Two forged jaws of a hand seamer rock on this pivot. Their lobes lie side by side, each 5.95 mm thick with an 8 mm hole, and must turn freely with no more than about 0.2 mm of side play, even with the nut fully tight.

On the far side go an M6 washer (bore 6.4 mm, 1.6 mm thick) and an M6 nylon-insert nut up to 7 mm high. On the near side a latch passes over, 4.15 mm above the lobe's face. Each lobe offers a flat seat 8.3 mm in radius.

A hard squeeze pushes the lobes apart, square to the axis, with 10.4 kN; all of it crosses the plane between them. The joint is oiled, but works outdoors. Service is with ordinary metric spanners. Quantity: 20,000 a year.

A tight nut and a free joint together call for a shoulder: the washer seats on the end of the shank, not on the jaw. The bolt is cold-headed from 23MnB4 wire, thread-rolled, hardened to class 10.9 and nickel-plated.

- **Shank:** 7.9 mm in the 8 mm holes. Mean shear is 10,400 / 49 ≈ 210 MPa.
- **Length to the shoulder:** 12.05 mm against 11.9 mm of lobes, which leaves 0.15 mm of side play.
- **Recess under the head:** the jaws' holes have sharp edges. A 0.2 mm fillet below the head's seat would hold the head 0.07 mm off the lobe with the shank centred, and would need 0.2 mm when a squeeze presses the shank to one side, so the joint could bind. The fillet therefore lies above the seat, in a ring-shaped recess 0.2 mm deep and 8.7 mm across, formed in heading. Around it the head lies flat on the lobe, on a ring at least 1.15 mm wide.
- **Shoulder:** a 0.95 mm step down to M6, with a 0.15 mm lead-in on its edge.
- **Thread:** 10 mm long. Washer and nut take up to 8.6 mm, so the nylon ring is fully engaged.
- **Head:** an 11 mm hexagon, 3.2 mm high with six radial ribs of 0.25 mm on top. At 3.45 mm in all it passes 0.7 mm under the latch, and its corners stay on the lobe's seat.

CAD program (FreeCAD, mm):

```python
"""Jaw bolt."""

import FreeCAD as App
import Part
from FreeCAD import Vector
from math import cos, radians, sin, tan


def slope(angle):
    return tan(radians(angle))


MAIN_HOLE = 8
END_PLAY = 0.1
MAIN = {"shank": MAIN_HOLE - 0.1, "flats": 11, "head": 3.2, "thread": 6, "tail": 10}
LEAD_IN = 0.15  # on the shoulder's edge
RECESS_WIDTH, RECESS_DEPTH = 0.4, 0.2  # around the shank, in the head's underside: it keeps the fillet off the hole's edge
RIB_LENGTH, RIB_WIDTH, RIB_HEIGHT, RIB_AT = 2.4, 0.7, 0.25, 0.32  # six on each head, at this share of its flats
NECK_WIDTH = 11
BOSS = 0.5
LOBES = NECK_WIDTH / 2 + BOSS
JAW_BOLT = (MAIN, 2 * LOBES + END_PLAY / 2)


def hexagon(flats, height):
    radius = flats / 2 / cos(radians(30))
    corners = [Vector(radius * cos(radians(a)), radius * sin(radians(a)), 0) for a in range(30, 390, 60)]
    cone = Part.makeCone(flats / 2 - 0.1 + height / slope(30), flats / 2 - 0.1, height)
    prism = Part.Face(Part.makePolygon(corners + corners[:1])).extrude(Vector(0, 0, height))
    return prism.common(cone)


def make_bolt(size, plain):
    shank, thread, end = size["shank"] / 2, size["thread"] / 2, -plain - size["tail"]
    outline = Part.makePolygon([
        Vector(shank + RECESS_DEPTH, 0, RECESS_DEPTH),
        Vector(shank + 1, 0, RECESS_DEPTH),
        Vector(shank + 1, 0, 1),
        Vector(0, 0, 1),
        Vector(0, 0, end),
        Vector(thread - 0.6, 0, end),
        Vector(thread, 0, end + 0.6),
        Vector(thread, 0, -plain),
        Vector(shank - LEAD_IN, 0, -plain),
        Vector(shank, 0, LEAD_IN - plain),
        Vector(shank, 0, 0),
    ])
    fillet = Part.Arc(
        Vector(shank, 0, 0),
        Vector(shank + RECESS_DEPTH * (1 - cos(radians(45))), 0, RECESS_DEPTH * sin(radians(45))),
        Vector(shank + RECESS_DEPTH, 0, RECESS_DEPTH),
    ).toShape()
    profile = Part.Face(Part.Wire(outline.Edges + [fillet]))
    bolt = profile.revolve(Vector(0, 0, 0), Vector(0, 0, 1), 360)
    rib = Part.makeBox(
        RIB_LENGTH, RIB_WIDTH, RIB_HEIGHT,
        Vector(RIB_AT * size["flats"] - RIB_LENGTH / 2, -RIB_WIDTH / 2, size["head"]),
    )
    ribs = [rib.rotated(Vector(0, 0, 0), Vector(0, 0, 1), a) for a in range(0, 360, 60)]
    recess = Part.makeCylinder(shank + RECESS_WIDTH, RECESS_DEPTH)
    head = hexagon(size["flats"], size["head"]).cut(recess)
    return bolt.multiFuse([head] + ribs).removeSplitter()


result = make_bolt(*JAW_BOLT)
Part.show(result)
```
